This lid closes the spring housing of a robot's balancer, and two nested compression springs push on it with 8.5 to 17 kN at every stroke. Its datum is the housing's end face, which has a 218 mm recess 5 mm deep and eight M10 threads on a 241 mm circle, the first 22.5° from the rocking axis. The springs are 202 mm across with 20 mm wire and 154 mm with 15 mm wire; the inner one seats 8 mm deeper in the housing. A 63.94 mm guide tube for the rod passes through the middle, and its 100 mm flange lies outside, with four M5 screws on an 83 mm circle. The housing rocks between cheeks 274 mm apart, and air must get in and out as the piston moves.

Everything but the small holes and two flats is round, so the cover is turned from a C45 billet and then milled and drilled. The plate is 24 mm thick. That sinks the M10 heads 10 mm and leaves 14 mm under them; each screw carries 17 / 8 = 2.1 kN.

Inside, the piece steps down. A 217.9 mm spigot centres it in the housing, and its face seats the outer spring. A 158 mm step centres that spring, whose inside is 162 mm, and seats the inner one 8 mm deeper. A 120 mm step centres the inner spring, which is 124 mm inside.

The 64 mm bore takes the guide tube. Two 5 mm vents lie 54.5 mm from the centre, outside the tube's flange and inside the inner spring, so neither covers them. Flats 255 mm apart cut the 266 mm rim back and leave 9.5 mm to each cheek.

The M10 screws hold back the springs. Undone while the rod is pinned to the robot's arm, they let up to 17 kN throw the cover as much as 155 mm along the rod. A polyester label of 80 x 40 mm, stuck on the outer face after painting, therefore warns whoever puts a key to them. It lies across the rocking axis, 55 to 95 mm from the centre, between the tube's flange and the screw heads and clear of the vents. It reads: "Springs under load. Before undoing these screws: 1. Bring the rod to its innermost position. 2. Fit a jacking screw in place of the rear cap, and take the load off the rod's pin. 3. Draw the pin. 4. Back the jacking screw off until the rod's eye rests on the tube." At the innermost position the rod's pin still bears 8.5 kN, and the jacking screw takes this off it. Once that screw is backed off, the rod's eye moves in by 4 mm, rests on the tube's flange and holds the springs.

The part in CadQuery (millimetres):

```python
"""Front cover."""

import cadquery as cq

CAN_RIM = 266
COVER_THICK, COVER_SPIGOT = 24, (218, 4)
CAN_FLATS = 255  # across the rim and the cover, so that they pass between the cheeks
GUIDE = (64, 200, 100, 8)  # outside, length, flange, its thickness
SPRING_PILOTS, SPRING_STEP = (158, 120), 8
COVER_DEPTH = COVER_SPIGOT[1] + 2 * SPRING_STEP
EDGE = 1  # the chamfer of every edge

bore = GUIDE[0] / 2
inner, outer = SPRING_PILOTS[1] / 2, SPRING_PILOTS[0] / 2
spigot = (COVER_SPIGOT[0] - 0.1) / 2
rim = CAN_RIM / 2

# Points (radius, z)
profile = [
    (inner - EDGE, -COVER_DEPTH),
    (inner, -COVER_DEPTH + EDGE),
    (inner, SPRING_STEP - COVER_DEPTH),
    (outer - EDGE, SPRING_STEP - COVER_DEPTH),
    (outer, SPRING_STEP - COVER_DEPTH + EDGE),
    (outer, -COVER_SPIGOT[1]),
    (spigot - EDGE, -COVER_SPIGOT[1]),
    (spigot, -COVER_SPIGOT[1] + EDGE),
    (spigot, 0),
    (rim - EDGE, 0),
    (rim, EDGE),
    (rim, COVER_THICK - EDGE),
    (rim - EDGE, COVER_THICK),
    (bore + EDGE, COVER_THICK),
    (bore, COVER_THICK - EDGE),
    (bore, -COVER_DEPTH + EDGE),
    (bore + EDGE, -COVER_DEPTH),
]

# M5 tapped hole: thread 11 deep, drilled 13 deep
tapped_hole = (
    cq.Workplane("XZ")
    .polyline([(0, 1), (2.5, 1), (2.5, -11), (2.1, -11), (2.1, -13), (0, -13 - 0.36 * 2.1)])
    .close()
    .revolve(360, (0, 0, 0), (0, 1, 0))
    .val()
)
guide_screws = (
    cq.Workplane("XY", origin=(0, 0, COVER_THICK))
    .polarArray(83 / 2, 45, 360, 4)
    .eachpoint(lambda loc: tapped_hole.moved(loc), True)
)

# Once painted, it gets a label of 80 x 40 on its outer face, centred at x = 75: how to make the rod hold the springs before the cover's screws are undone
cover = (
    cq.Workplane("XZ")
    .polyline(profile)
    .close()
    .revolve(360, (0, 0, 0), (0, 1, 0))
    # cover screws, M10
    .faces(">Z")
    .workplane(origin=(0, 0, 0))
    .polarArray(241 / 2, 22.5, 360, 8)
    .cboreHole(11, 18, 10)
    # vents
    .faces(">Z")
    .workplane(origin=(0, 0, 0))
    .pushPoints([(0, 54.5), (0, -54.5)])
    .hole(5)
    .cut(guide_screws)
    .intersect(cq.Workplane("XY").box(CAN_FLATS, 2 * CAN_RIM, 4 * COVER_THICK))
)

result = cover
```
